The rear rail of a carrier tape track is the edge from which everything across the tape is measured. Posts hold it above the machine's deck and fix its position there.

Requirements for one post, in mm:
- The rail's underside lies 16 above the deck.
- Deck and rail each have a round seat, 10 in diameter and 2.3 deep, on the post's axis.
- An M4 screw runs down the same axis, from the rail into a thread in the deck. It clamps with up to 4 kN.
- The rail may shift sideways by no more than 0.1 on its posts.
- The rail is 20 wide and centred on the post. Nothing may stand out beyond it, because tape pockets hang down in front.
- Fitters should not have to look which end is up.
- 360 posts a year, from a small machine shop.

An M4 screw in a 4.5 hole can shift by 0.25 either way, too much for a rail that may move only 0.1. So the post locates the rail itself, with a pilot at each end.

Each pilot is 9.96 in diameter, 0.04 under its seat, so both ends together allow 0.08 of play. It is 2 long in a seat 2.3 deep. The 0.3 left over makes sure that the post stands on its shoulders and not on the pilots' ends.

The body is 16 in diameter and 16 high. That leaves 2 on each side under the 20 rail, and a ring from 10 to 16 to bear on: 4,000 N / 122 mm² = 33 MPa, which 6061-T6 carries easily.

The post is turned from bar, drilled 4.5 through and anodised. Both ends are alike, so it fits either way up.

The part in FreeCAD (millimetres):

```python
"""Rail post."""

import FreeCAD as App
import Part
from FreeCAD import Vector

CLEAR = {3: 3.4, 4: 4.5, 5: 5.5, 6: 6.6}  # ISO 273 clearance holes
PLAY = 0.04  # comes off a pilot's diameter, so that it slips into its seat
DECK_Z = 110
RAIL_Z = 126
POST_D = 16
POST_PILOT = (10, 2)


def turn(steps, bore=0, start=0, edge=0.3):
    """Revolves (diameter, length) steps about z, with both outer ends chamfered."""
    points, z = [], start
    for d, length in steps:
        points += [(d / 2, z), (d / 2, z + length)]
        z += length
    if edge:
        first, last = points[0][0], points[-1][0]
        points = [(first - edge, start), (first, start + edge), *points[1:-1], (last, z - edge), (last - edge, z)]
    points = [(bore / 2, start), *points, (bore / 2, z), (bore / 2, start)]
    profile = Part.Face(Part.makePolygon([Vector(x, 0, z) for x, z in points]))
    return profile.revolve(Vector(0, 0, 0), Vector(0, 0, 1), 360)


pilot = (POST_PILOT[0] - PLAY, POST_PILOT[1])
result = turn([pilot, (POST_D, RAIL_Z - DECK_Z), pilot], CLEAR[4], start=-pilot[1])
Part.show(result)
```
